The connector box behind a robot's foot needs its top and two sides closed against dust and spray from above, 400 times a year. Measured from the robot's upright axis at floor level, the box's tray is 296 mm wide, with the underside of its floor at z = 9, the top of its wall at z = 162 and that wall's front face at x = −210; four 12 mm posts run along x at y = ±142, z = 20 and 156, and carry a 300 by 155 mm connector plate whose gasket needs an even rim at x = −292. The tray and posts are steel and are joined to this part for good, plug forces go through the posts, and the robot's deck sweeps past at z = 193.

Top and sides can be one strip with two bends, which leaves no seam on top where the spray lands. I cut it by laser from 2 mm DC01, which bends easily and welds to the steel tray and posts. No tool is needed for 400 a year.

The strip is 82 mm deep, from the tray's front face to the gasket. Its outside is 300 mm wide and reaches from z = 9 to 164, so the inside just takes the 296 mm tray. The bends have an inner radius of 6 mm, centred on the upper posts, so each 12 mm post nests in its corner and can be stitched there.

The rear edge is a plain cut edge in one plane and serves as the gasket's rim. As the posts take the plugs' forces, the sheet needs no ribs or flanges.

The model, in CadQuery:

```python
"""Box hood."""

import cadquery as cq

TUNNEL_X = -210
BOX_W, BOX_LOW, BOX_TOP, BOX_BACK, BOX_T, BOX_R, BACK_T = 300, 9, 164, -297, 2, 8, 3
BOX_GAP = 2

BOX_IN = BOX_BACK + BACK_T
BOX_RIM = BOX_IN + BOX_GAP


def box_outline(inset=0, low=BOX_LOW):
    return (
        cq.Workplane("YZ", origin=(BOX_RIM, 0, (BOX_TOP - inset + low) / 2))
        .rect(BOX_W - 2 * inset, BOX_TOP - inset - low)
        .extrude(TUNNEL_X - BOX_RIM)
        .edges("|X and >Z")
        .fillet(BOX_R - inset)
    )


result = box_outline().cut(box_outline(BOX_T, 0))
```
